A grease ram tightens a rubber track by pushing its front idler forward, and this crosspiece passes the push from the ram to the two blocks that hold the idler's axle. Take the rear ends of the blocks as datum. Each block is 15 mm thick and 80 mm high, centred 57 mm from the middle, with two M8 threads 24 mm above and below the axis. The ram comes from behind on the axis; it is 40 mm across with an M10 thread in its end. The idler's rim turns 5 mm ahead of the datum. The ram's barrel begins 80 mm behind it, and the assembly must be able to move back 55 mm. Side plates stand 130 mm apart, and guide rails 81 mm. At the highest grease pressure, 440 bar, the push is 55 kN. Plan on 300 a year, working in mud.

This is a short beam, loaded in the middle and held at both ends. Bright flat bar in C45 already has the right height and thickness, so it is only sawn to 129 mm, drilled and milled.

The 55 mm of travel allows 25 mm of thickness, and I use all of it. Half the push at 57 mm gives 1.57 kN m. The section through the middle, less its holes, has 6.1 cm³, so it sees about 260 MPa at the highest pressure.

The ram sits in a 40 mm seat, 3 mm deep, which centres it. Its M10 screw enters from the idler's side. There the head is sunk in an 11 mm deep counterbore, because the rim turns only 5 mm away.

Four 9 mm holes take the M8 screws into the blocks. The ram pushes the yoke against the blocks, so these screws don't carry the working load.

The part in build123d (millimetres):

```python
"""Yoke."""

from build123d import *

SPOTFACE_D = 18
BLOCK_H = 80
BLOCK_T = 15
BLOCK_SCREWS = 48
YOKE_T = 25
BEAM_W = 140
SIDE_T = 5
BEAM_IN = BEAM_W - 2 * SIDE_T
BLOCK_IN = BEAM_IN / 2 - 0.5 - BLOCK_T
BLOCK_MID = BLOCK_IN + BLOCK_T / 2
RAM_BORE = 40
RAM_SUNK = 3
CLEARANCE = {5: 5.5, 6: 6.6, 8: 9, 10: 11, 12: 13.5}
LOW = (Align.CENTER, Align.CENTER, Align.MIN)
YOKE_W, RAM_SCREW_SUNK = 2 * (BLOCK_IN + BLOCK_T), 11
YOKE_HOLES = [(across * BLOCK_MID, up * BLOCK_SCREWS / 2) for across in (-1, 1) for up in (-1, 1)]

with BuildPart() as yoke:
    Box(YOKE_W, BLOCK_H, YOKE_T, align=LOW)
    Cylinder(SPOTFACE_D / 2, RAM_SCREW_SUNK, align=LOW, mode=Mode.SUBTRACT)
    with Locations((0, 0, YOKE_T)):
        CounterBoreHole(CLEARANCE[10] / 2, RAM_BORE / 2, RAM_SUNK)
        with Locations(*YOKE_HOLES):
            Hole(CLEARANCE[8] / 2)

result = yoke.part
```
